When the thumb pushes the tip ejector on our hand pipette, this part carries the push down the handle to a collar, which drives the stripper. It moves 8 mm, and a spring returns it.

Distances run down from the floor of the button's bore.

- Button: polypropylene, bore 3.92 mm, 9 mm deep, made to grip a knurl.
- Return spring: 4.6 mm inside, from 9 to 29.7 mm.
- Handle: 4.3 mm guide holes at 29.7 and 54 mm. The second is the end of a lug; the upward return must stop against its underside.
- Collar: glass-filled polypropylene, bore 3.98 mm from 84.5 mm to its floor at 94 mm, also made to grip a knurl.

Freeing the tips takes an estimated 25 N, still to be tested. It acts on the collar up to 31.4 mm to one side. The collar then leans on a nut, so little bending reaches the lug. A 100 N press ends with the button on the body, not in this part.

Autoclave at 121 °C, ethanol wipes. 10,000 a year.

A straight 4 mm rod, 94 mm long, fills the distance between the two bore floors. It is turned from stainless 303 bar, which machines easily and stands steam and ethanol.

The push is light but off to one side, so bending sizes the rod. At the collar it is at most 25 N × 31.4 mm = 785 N mm, which gives 125 MPa in a 4 mm section. A 3 mm rod could see 296 MPa.

The knurled ends press into the button and the collar, 0.18 and 0.12 mm tight over the crests, with 0.3 mm chamfers to start them. Between them the rod runs in the 4.3 mm guides with 0.15 mm a side, and inside the spring with 0.3 mm.

Plain 4 mm ends would be only 0.08 and 0.02 mm tight, and can't be trusted to hold. The return spring always pushes the button off the rod; at 121 °C the button's bore outgrows the steel by about 0.04 mm, half that grip, and creep takes more. The collar's 0.02 mm can vanish in the moulding tolerance alone. So the rod's first and last 8 mm have a fine diamond knurl, rolled up from the 4 mm bar to 4.1 mm over the crests. At 121 °C the button is still 0.14 mm tight on it, and as the plastic creeps it settles between the crests. The upper knurl passes the 4.3 mm guides with 0.1 mm a side. The model shows each knurl as a plain band over its crests.

The return stop is a 0.6 mm retaining ring below the lug. Its groove is 3.2 mm across and 0.65 mm wide, starting 53.95 mm from the top. With a ring the rod can be cut from 4 mm bar, while a turned shoulder would need thicker stock. The groove weakens the rod, but it lies near the lug, where the bending is small.

The model, in CadQuery:

```python
"""Ejector rod."""

import cadquery as cq

EJECTOR_D = 4
EJECTOR_TOP = 6
EJECTOR_END = 100
KNURL_D = 4.1  # over the crests of a fine diamond knurl, drawn as a plain band
KNURL_L = 8
LUG_END = 60
STOP_RING = (3.2, 7, 0.6)
STOP_GROOVE = (LUG_END - EJECTOR_TOP - 0.05, LUG_END - EJECTOR_TOP + STOP_RING[2])  # DIN 6799


def groove(stations, d):
    return (
        cq.Workplane("XY", origin=(0, 0, stations[0]))
        .circle(d)
        .circle(d / 2)
        .extrude(stations[1] - stations[0])
    )


rod = (
    cq.Workplane("XY")
    .circle(KNURL_D / 2)
    .extrude(EJECTOR_END - EJECTOR_TOP)
    .faces("<Z or >Z")
    .edges()
    .chamfer(0.3)
    .cut(groove((KNURL_L, EJECTOR_END - EJECTOR_TOP - KNURL_L), EJECTOR_D))  # plain between the knurls
    .cut(groove(STOP_GROOVE, STOP_RING[0]))
)

result = rod
```
